- Joins a swinging hanger to the back of a stage light bar.
- Datum: the centre of the housing's flat back, which is 64 mm wide. It has tapped M4 holes 58 mm either side along the bar and 25.5 mm either side across it.
- Hanger: a U whose two legs have outer faces 142 mm apart, each with 2 mm friction washers outside, at the pivot and the lock. The legs are 35 mm wide with round ends.
- Pivot: M6 screws through the legs, 21 mm behind the housing's back.
- Lock: an M6 hand screw in each leg, 21 mm from the pivot, which travels with the leg.
- Swing: 180 degrees, from one side of the housing across the back to the other, with a stop at each end.
- Load: 480 N through the pivots, in any direction of the swing.
- 2,000 a year.

Both pivots must stay in line, so I make one U of 2 mm S235 with an ear at each end and not two loose brackets. The ears' inner faces are 146 mm apart: the hanger's 142 plus two washers.

Each ear has a 6.6 mm pivot hole and a half-circle slot of 21 mm radius round it. The lock screw runs in the slot, and the slot's ends are the stops, so no extra part is needed. The ear's 29 mm radius leaves 4.7 mm of steel outside the slot.

When the hanger pulls straight back, each ear carries 240 N, 16 mm outside its screws. The base there is 62 mm wide less two 4.5 mm holes: 240 × 16 / (53 × 2² / 6) = 109 MPa, against 235.

The base fits within the 64 mm back. The part is laser cut, bent twice, tumbled and powder coated. The slots are simply part of the cut.

CAD program (FreeCAD, mm):

```python
"""Lugs."""

from math import acos, atan2, cos, hypot, sin

import FreeCAD as App
import Part
from FreeCAD import Vector

M4_CLEAR = 4.5
M6_CLEAR = 6.6
DEPTH = 80
REAR_SCREW_Z = 25.5
WASHER_T = 2
YOKE_SPAN = 142
YOKE_DEPTH = 101
LUG_T, LUG_W, LUG_R, LUG_KNEE, CLAMP_R, LUG_SCREW_X = 2, 62, 29, 8, 21, 58
LUG_X = YOKE_SPAN / 2 + WASHER_T + LUG_T
SIDES = (-1, 1)
LUG_SCREWS = [(i * LUG_SCREW_X, s * REAR_SCREW_Z) for i in SIDES for s in SIDES]


def tangent(point, centre, r):
    """Where a line from point touches a circle, with the circle on its left."""
    dx, dy = point[0] - centre[0], point[1] - centre[1]
    a = atan2(dy, dx) + acos(r / hypot(dx, dy))
    return centre[0] + r * cos(a), centre[1] + r * sin(a)


def rounded_box(span, wide, high, floor, r):
    """A box standing on floor, with its two bottom edges along y rounded."""
    box = Part.makeBox(span, wide, high, Vector(-span / 2, -wide / 2, floor))
    edges = []
    for edge in box.Edges:
        a, b = [v.Point for v in edge.Vertexes]
        if abs(a.x - b.x) < 1e-6 and max(a.z, b.z) < floor + 1e-6:
            edges.append(edge)
    return box.makeFillet(r, edges)


def channel(span, t, r, floor, high, wide):
    """A U of sheet, open to +z, with its underside at floor."""
    inside = rounded_box(span - 2 * t, 2 * wide, high, floor + t, r)
    return rounded_box(span, wide, high, floor, r + t).cut(inside)


def lug_ear():
    pivot = (0, YOKE_DEPTH - DEPTH)
    start, length = -2 * LUG_X, Vector(4 * LUG_X, 0, 0)

    def arc(*points):
        return Part.Arc(*[Vector(start, pivot[0] + y, pivot[1] + z) for y, z in points]).toShape()

    side = [(LUG_W / 2, 0), (LUG_W / 2, LUG_KNEE), tangent((LUG_W / 2, LUG_KNEE), pivot, LUG_R)]
    left = [(-a, b) for a, b in side]
    points = [Vector(start, y, z) for y, z in left[::-1] + side]
    top = Part.Arc(points[-1], Vector(start, 0, pivot[1] + LUG_R), points[0]).toShape()
    ear = Part.Face(Part.Wire(Part.makePolygon(points).Edges + [top])).extrude(length)
    hole = Part.makeCylinder(M6_CLEAR / 2, length.x, Vector(start, *pivot), Vector(1, 0, 0))
    outer, inner = CLAMP_R + M6_CLEAR / 2, CLAMP_R - M6_CLEAR / 2
    slot = Part.Wire([
        arc((outer, 0), (0, outer), (-outer, 0)),
        arc((-outer, 0), (-CLAMP_R, -M6_CLEAR / 2), (-inner, 0)),
        arc((-inner, 0), (0, inner), (inner, 0)),
        arc((inner, 0), (CLAMP_R, -M6_CLEAR / 2), (outer, 0)),
    ])
    return ear.cut(hole).cut(Part.Face(slot).extrude(length))


blank, ear = channel(2 * LUG_X, LUG_T, LUG_T, 0, 2 * LUG_R, LUG_W), lug_ear()
screws = [Part.makeCylinder(M4_CLEAR / 2, LUG_T, Vector(x, y, 0)) for x, y in LUG_SCREWS]
lugs = blank.common(ear).cut(Part.makeCompound(screws)).removeSplitter()

result = lugs
Part.show(result)
```
